A drone's two-bladed propeller has blades that fold on upright pivot bolts. The hub holds the lower end of each bolt. A second part must hold the upper ends, so that the bolts don't bend. One is needed for each of the four rotors, 600 a year.

Datum: the rotor's axis.

- M5 pivot bolts at 35 mm to either side, with 8 mm spacer sleeves round them.
- The hub's raised middle is 45 mm long and 20 mm wide, with M4 threads at 17 mm to either side. Its top is level with the sleeves' tops.
- At 4,200 rpm each blade pulls outward with about 1.6 kN. Half of that goes to this part.
- The blades' round roots, 12 mm in radius, swing 90° each way beneath it.
- It must not upset the rotor's balance. Spray and grit.

The hub's middle and the spacer sleeves end at one height, so a flat plate can bridge them. It is laser-cut from 4 mm 6061-T6, then tumbled and anodised. No bend or pocket is needed, and the outline is symmetrical about the rotor's axis, which helps balance.

Each pivot bolt brings 0.8 kN. The pulls oppose each other, so they run straight through the plate. The smallest section, at the 4.5 mm screw holes, is 15.5 × 4 mm and sees 13 MPa. Bearing pressure at the bolts is 800 / (5 × 4) = 40 MPa. Stress is low, and the thickness mainly keeps the upper bolt ends from tilting.

The ends are round, with 13 mm radius, and cover the blades' 12 mm roots. The middle is 20 mm wide like the hub, and 8 mm fillets join it to the ends. The pivot holes are 5.3 mm, closer than the 5.5 mm normal for M5, because they locate the bolts. The screw holes have normal clearance.

The part in FreeCAD (millimetres):

```python
"""Hub strap."""

import math
import FreeCAD as App
import Part
from FreeCAD import Vector

Z = Vector(0, 0, 1)
SIDES = (1, -1)
CLEAR = {3: 3.4, 4: 4.5, 5: 5.5, 6: 6.6}
HUB_W = 20
HUB_END_R = 13
STRAP_T, STRAP_SCREW_X = 4, 17
BLADE_X = 35


def drill(shape, holes):
    return shape.cut([Part.makeCylinder(d / 2, depth, at, along) for at, along, d, depth in holes])


STRAP_HOLES = [(Vector(s * x, 0, STRAP_T), -Z, d, STRAP_T) for s in SIDES for x, d in ((BLADE_X, 5.3), (STRAP_SCREW_X, CLEAR[4]))]


def hub_plan():
    r = 8
    half_w = HUB_W / 2
    # Centre of the fillet between the straight side and the round end
    fillet_y = half_w + r
    angle = math.acos(fillet_y / (HUB_END_R + r))
    fillet_x = BLADE_X - (HUB_END_R + r) * math.sin(angle)
    # Where the fillet meets the round end, and the middle of its arc
    end_x = BLADE_X - HUB_END_R * math.sin(angle)
    end_y = HUB_END_R * math.cos(angle)
    mid_x = fillet_x + r * math.sin(angle / 2)
    mid_y = fillet_y - r * math.cos(angle / 2)

    edges = []
    for s in SIDES:
        side_start = Vector(-s * fillet_x, -s * half_w, 0)
        side_end = Vector(s * fillet_x, -s * half_w, 0)
        end_start = Vector(s * end_x, -s * end_y, 0)
        end_mid = Vector(s * (BLADE_X + HUB_END_R), 0, 0)
        end_end = Vector(s * end_x, s * end_y, 0)
        next_side = Vector(s * fillet_x, s * half_w, 0)
        edges += [
            Part.LineSegment(side_start, side_end).toShape(),
            Part.Arc(side_end, Vector(s * mid_x, -s * mid_y, 0), end_start).toShape(),
            Part.Arc(end_start, end_mid, end_end).toShape(),
            Part.Arc(end_end, Vector(s * mid_x, s * mid_y, 0), next_side).toShape(),
        ]
    return Part.Face(Part.Wire(edges))


strap = hub_plan().extrude(Z * STRAP_T)
strap = drill(strap, STRAP_HOLES)

result = strap
Part.show(result)
```
